The front bar of a robotic mower gives way when it meets an obstacle, and so triggers sensors in the chassis. Datum: lawn under the axle's middle; X forward, Y left, Z up, mm.

- Slides back 6 on three fixed Ø8 posts at (125.5, 0) and (78, ±90), between shoulders at z 59.8 and Ø15 washers at z 56.1. Screw heads hang to z 51.4.
- Two springs, Ø14, fitted length 50, act at y ±27, z 85 from the chassis wall at x 133; about 10 N together.
- A 6 × 3 magnet lies on each spring's axis, near that wall.
- Wheels: radius 102 about x 0, z 102, y ±138 to ±182.
- Shell edge above: z 103.
- Battery hatch between the side posts: to x 112 and y ±73, z 53 to 61.
- Blows: 9.15 kg at 0.37 m/s, 0.6 J, also on one corner.
- Sun, water; 60,000 a year.

Corner blows decide the guides. The bar slides on a shelf with three slots, each 14.5 mm long for the 6 mm of travel. The side slots leave 0.3 mm beside their posts and the middle one 1.3 mm, so a blow on one corner can swing the bar instead of jamming it.

Two hollow plungers reach back inside the springs. They hold the magnets and meet the chassis wall after 6 mm, so they also end the travel. Crossed ribs behind them seat the springs. The magnets' pockets are 3.5 mm deep: in a pocket of just 3 mm, a magnet on 0.1 mm of glue would stand that much proud and take the blow. So it lies 0.4 mm below the face, and the plunger's rim strikes instead.

The bar is a 2.8 mm ASA shell, which stands sun and knocks, moulded nose forward. Its ends stop at x 113, which leaves 5 mm to the wheels when it is pushed straight in. A blow on one corner turns the bar 1.9° until its slots stop it; that end then goes back 9.4 mm and leaves 1.6 mm, less what the shell bends. That is too little: stopping 0.6 J within 1.6 mm would take 750 N, more than the open end of a 2.8 mm shell can be trusted to bear, so it may strike the tread. Both ends, still at x 113 in the model, must be cut back to x 118 before the mould is cut, which leaves 6.6 mm and brings the force to 180 N; corner blows must still be tried on the first bars. Two arms run back to the side posts. Channels in the underside hide the screws; one slide from below forms them, the slots and a 7 mm drain under each corner.

CAD program (CadQuery, mm):

```python
"""Bumper."""

import cadquery as cq
import math

WALL = 2.8                       # top shell and bumper
DRAFT, RIB_DRAFT = 1.0, 0.6
CLEARANCE_Z = 50                 # lowest edge of the body
SIDES = (1, -1)                  # left, right
LARGE_BOSS = 8.0                 # for the thread-forming screws of the chassis
MAGNET_D, MAGNET_T = 6, 3
BUMPER_PLAN = [(203, 0, 420), (190, 82, 60), (167, 139, 300), (132, 187, 9), (20, 195, 0)]
RECESS_PLAN = [(226, 0, 0), (161, 135, 330), (136, 171, 3), (143.5, 185, 0), (20, 200, 0)]   # floor of the corner panels
RECESS_BEVELS = [(45, -12), (55, -11), (62.5, 0), (90, 0), (97.5, -11), (110, -12)]          # (z, inset)
BUMPER_RECESS = [(179, 94, 9), (60, 94, 2), (60, 80, 2), (99, 78, 6), (125, 58, 8), (179, 58, 9)]
BUMPER_TOP, BUMPER_FOOT, BUMPER_END_X, BUMPER_TRAVEL = 101, 51, 113, 6
CHIN_Z, CHIN_DEPTH, CHIN_HOLE_Z = 72, 13, 62
BUMPER_DRAIN, DRAIN_D = (128, 165), 7                        # under each corner
BUMPER_TAIL = [(119, 74.5, 3), (68, 77, 5), (68, 103, 5), (BUMPER_END_X, 108, 3), (BUMPER_END_X, 230, 0)]
BUMPER_OPENING = [(182, 0, 380), (168, 78, 60), (116, 166, 0), (60, 172, 0)]
BUMPER_POSTS = [(125.5, 0), (78, 90), (78, -90)]
SHELF_Z, CHANNEL_W, POST_PLAY = 56.4, 18.4, (1.3, 0.3, 0.3)  # each screw lies in a channel of the underside
PLUNGER_Y, PLUNGER_Z, PLUNGER_SEAT_X = 27, 85, 183
RIM_Z = 135
TUB_DRAFT = 1.5
TUB_FRONT_X = 134                # at the rim


def slope(degrees):
    return math.tan(math.radians(degrees))


def mirrored(half):
    """A whole outline from the corners on one side of v = 0."""
    return [*half, *((u, -v, r) for u, v, r in reversed(half) if v)]


def across(half):
    """A whole outline from the corners on one side of u = 0."""
    return [*half, *((-u, v, r) for u, v, r in reversed(half) if u)]


def oblong(length, width, radius, u=0, v=0):
    return [(u + a * length / 2, v + b * width / 2, radius) for a, b in ((1, 1), (-1, 1), (-1, -1), (1, -1))]


def level(plane, height=0):
    """The place at a height above a named plane."""
    return cq.Location(cq.Plane.named(plane)) * cq.Location((0, 0, height))


def sides_of(corners, inset=0.0):
    """The lines and arcs round corners (u, v, radius), moved in by inset."""
    points = [cq.Vector(u, v, 0) for u, v, _ in corners]
    hand = math.copysign(1, sum(a.cross(b).z for a, b in zip(points, points[1:] + points[:1])))
    bends = []
    for k, (point, (_, _, radius)) in enumerate(zip(points, corners)):
        before = (point - points[k - 1]).normalized()
        after = (points[(k + 1) % len(points)] - point).normalized()
        turn = math.atan2(before.cross(after).z, before.dot(after))
        middle = (before + after).normalized()
        left = cq.Vector(-middle.y, middle.x, 0)
        point = point + left * (hand * inset / math.cos(turn / 2))
        radius = radius and max(radius - inset * hand * math.copysign(1, turn), 0.4)
        reach = radius * math.tan(abs(turn) / 2)
        crown = point + left * math.copysign(radius / math.cos(turn / 2) - radius, turn)
        bends.append((point - before * reach, crown, point + after * reach, radius))
    edges = []
    for (start, crown, end, radius), following in zip(bends, bends[1:] + bends[:1]):
        if radius:
            edges.append(cq.Edge.makeThreePointArc(start, crown, end))
        edges.append(cq.Edge.makeLine(end, following[0]))
    return edges


def wall_between(low, high, ruled):
    """The flat, conical or ruled face between two edges of neighbouring outlines."""
    if low.geomType() == "LINE":
        corners = [low.positionAt(0), low.positionAt(1), high.positionAt(1), high.positionAt(0)]
        return cq.Face.makeFromWires(cq.Wire.makePolygon(corners, close=True))
    if ruled or (high.arcCenter() - low.arcCenter()).cross(low.normal()).Length > 1e-6:
        return cq.Face.makeRuledSurface(low, high)
    centre = low.arcCenter()
    axis = low.tangentAt(0).cross(low.tangentAt(1)).normalized()
    section = cq.Wire.makePolygon([low.positionAt(0), high.positionAt(0), high.arcCenter(), centre], close=True)
    sector = cq.Solid.revolve(section, [], math.degrees(low.Length() / low.radius()), centre, centre + axis)
    return next(face for face in sector.Faces() if face.geomType() != "PLANE")


def stack(corners, levels, plane="XY", ruled=False):
    """One outline drawn through levels (height, inset); ruled where its corners meet a sculpted face."""
    rings = [[edge.moved(level(plane, height)) for edge in sides_of(corners, inset)] for height, inset in levels]
    walls = [wall_between(*edges, ruled) for low, high in zip(rings, rings[1:]) for edges in zip(low, high)]
    ends = [cq.Face.makeFromWires(cq.Wire.assembleEdges(ring)) for ring in (rings[0], rings[-1])]
    return cq.Solid.makeSolid(cq.Shell.makeShell([ends[0], *walls, ends[1]]))


def drafted(corners, foot, tip, inset=0.0, draft=DRAFT, plane="XY", ruled=False):
    """An outline drawn from foot to tip, narrowing by its draft."""
    return stack(corners, [(foot, inset), (tip, inset + abs(tip - foot) * slope(draft))], plane, ruled)


def prism(corners, start, end, plane="XY", inset=0.0):
    outline = cq.Wire.assembleEdges(sides_of(corners, inset))
    return cq.Solid.extrudeLinear(outline, [], cq.Vector(0, 0, end - start)).moved(level(plane, start))


def peg(d, foot, tip, at=(0, 0), draft=DRAFT, plane="XY"):
    """A round post or hole, d across at its tip and wider by its draft at its foot."""
    length = abs(tip - foot)
    base, up = cq.Vector(*at, foot), cq.Vector(0, 0, math.copysign(1, tip - foot))
    if draft:
        shape = cq.Solid.makeCone(d / 2 + length * slope(draft), d / 2, length, base, up)
    else:
        shape = cq.Solid.makeCylinder(d / 2, length, base, up)
    return shape.moved(level(plane))


def pillar(d, foot, tip, at=(0, 0), draft=DRAFT, plane="XY"):
    """A peg whose foot runs into a sculpted face."""
    rings = [(tip + (foot - tip) * k / 2, d / 2 + abs(foot - tip) * slope(draft) * k / 2) for k in range(3)]
    circles = [cq.Wire.makeCircle(radius, cq.Vector(*at, height), cq.Vector(0, 0, 1)) for height, radius in rings]
    return cq.Solid.makeLoft(circles).moved(level(plane))


def rib(start, end, thickness, foot, tip, plane="XY"):
    """A straight rib from start to end, thickness at its foot."""
    a, b = cq.Vector(*start, 0), cq.Vector(*end, 0)
    side = (b - a).normalized().cross(cq.Vector(0, 0, thickness / 2))
    return drafted([(p.x, p.y, 0) for p in (a + side, b + side, b - side, a - side)], foot, tip, 0, RIB_DRAFT, plane)


def inside_corners(part, widest=125):
    """The edges in which two walls meet in a hollow corner, up to the widest angle."""
    corners = []
    for edge in part.Edges():
        middle = edge.positionAt(0.5)
        normals = [face.normalAt(middle) for face in edge.ancestors(part, "Face").Faces()]
        if len(normals) < 2 or math.degrees(normals[0].getAngle(normals[1])) <= 180 - widest:
            continue
        # Along one wall's normal and against the other's there is material only in a hollow corner.
        if part.isInside(middle + (normals[0] - normals[1]) * 0.01):
            corners.append(edge)
    return corners


def bumper_form(inset=0.0):
    plan = mirrored(BUMPER_PLAN)
    body = stack(plan, [(45, inset), (BUMPER_TOP - 3 - 0.4 * inset, inset), (BUMPER_TOP + 3 - 0.4 * inset, inset + 6)])
    wedge = prism(
        [(60 - 2 * inset, BUMPER_FOOT - 0.5, 0), (210 + inset, BUMPER_FOOT + 1.2, 0),
         (210 + inset, BUMPER_TOP - 0.6, 0), (60 - 2 * inset, BUMPER_TOP + 1.1, 0)],
        -220, 220, "XZ", inset,
    )
    chin_zone = drafted(across([(84, CHIN_Z + 4, 0), (136, 44, 0)]), 130, 215, -inset, -4, "YZ")
    chin = cq.Workplane(obj=chin_zone).cut(
        stack(plan, [(z, inset * 1.2 + (CHIN_Z - z) * CHIN_DEPTH / (CHIN_Z - CLEARANCE_Z)) for z in (35, 85)])
    )
    recess = cq.Workplane(obj=drafted(BUMPER_RECESS, 120, 200, -inset * 0.7, -1.5, "YZ")).cut(
        stack(mirrored(RECESS_PLAN), [(z + math.copysign(inset / 2, z - CHIN_Z), inset + i) for z, i in RECESS_BEVELS], ruled=True)
    )
    return cq.Workplane(obj=body).intersect(wedge).cut(chin).cut(recess).cut(recess.mirror("XZ"))


def bumper_slots():
    """The middle slot is wider, so that a blow on one corner can swing the bumper."""
    return [
        oblong(LARGE_BOSS + BUMPER_TRAVEL + 0.5, LARGE_BOSS + 2 * play, 4, x + BUMPER_TRAVEL / 2 + 0.1, y)
        for (x, y), play in zip(BUMPER_POSTS, POST_PLAY)
    ]


def bumper_channels():
    """The hollows under the slots; each ends short of the front wall."""
    room = drafted(mirrored(BUMPER_PLAN), 44, SHELF_Z + 1, CHIN_DEPTH + 1)
    channels = [drafted(oblong(150, CHANNEL_W, 0, 130, y), 45, SHELF_Z, -0.2, ruled=True) for _, y in BUMPER_POSTS]
    return [cq.Workplane(obj=channel).edges("|X").edges(">Z").fillet(1).intersect(room).val() for channel in channels]


def bumper_drains():
    x, y = BUMPER_DRAIN
    return [peg(DRAIN_D, 45, BUMPER_FOOT + WALL + 2, (x, side * y)) for side in SIDES]


def plunger_end_x():
    return tub_front_x(PLUNGER_Z + 4.5) + BUMPER_TRAVEL


def tub_front_x(z):
    return TUB_FRONT_X - (RIM_Z - z) * slope(TUB_DRAFT)


inside, end = bumper_form(1.2).val(), plunger_end_x()
plungers = [(side * PLUNGER_Y, PLUNGER_Z) for side in SIDES]

posts = [
    drafted(oblong(CHANNEL_W + 2 * WALL, 30, 2, y, SHELF_Z + WALL - 15), x - 12, 205, 0, -RIB_DRAFT, "YZ").intersect(inside)
    for x, y in BUMPER_POSTS
]
bumper = (
    bumper_form()
    .cut(bumper_form(WALL))
    .union(cq.Workplane().add(posts))
    .cut(prism(mirrored([*BUMPER_TAIL, (0, 230, 0)]), 40, 110))
    .cut(prism(mirrored(BUMPER_OPENING), BUMPER_TOP - 5, 110))
)

# All corners are rounded but the short ones in which the chin runs into the recesses.
rounded = [
    edge for edge in inside_corners(bumper.val())
    if not SHELF_Z + 5 < edge.positionAt(0.5).z < CHIN_Z + 8 or abs(edge.positionAt(0.5).y) > 120
]
bumper = bumper.newObject(rounded).fillet(WALL / 2)

bumper = bumper.cut(peg(6, 200, 180, (0, CHIN_HOLE_Z), plane="YZ"))
pillars = [pillar(9, 205, end, at, RIB_DRAFT, "YZ").intersect(inside) for at in plungers]
ribs = [
    rib((y - 8 * u, z - 8 * v), (y + 8 * u, z + 8 * v), 1.9, 205, PLUNGER_SEAT_X, "YZ").intersect(inside)
    for y, z in plungers for u, v in ((1, 0), (0, 1))
]
bumper = bumper.union(cq.Workplane().add(pillars)).union(cq.Workplane().add(ribs))

hollows = [
    *(peg(4.4, end, 193, at, RIB_DRAFT, "YZ") for at in plungers),
    *(peg(MAGNET_D + 0.15, end, end + MAGNET_T + 0.5, at, 0, "YZ") for at in plungers),     # the rim strikes, not the magnet
    *bumper_channels(),
    *bumper_drains(),
    *(prism(slot, 45, SHELF_Z + 5) for slot in bumper_slots()),
]
bumper = bumper.cut(cq.Workplane().add(hollows))

result = bumper
```
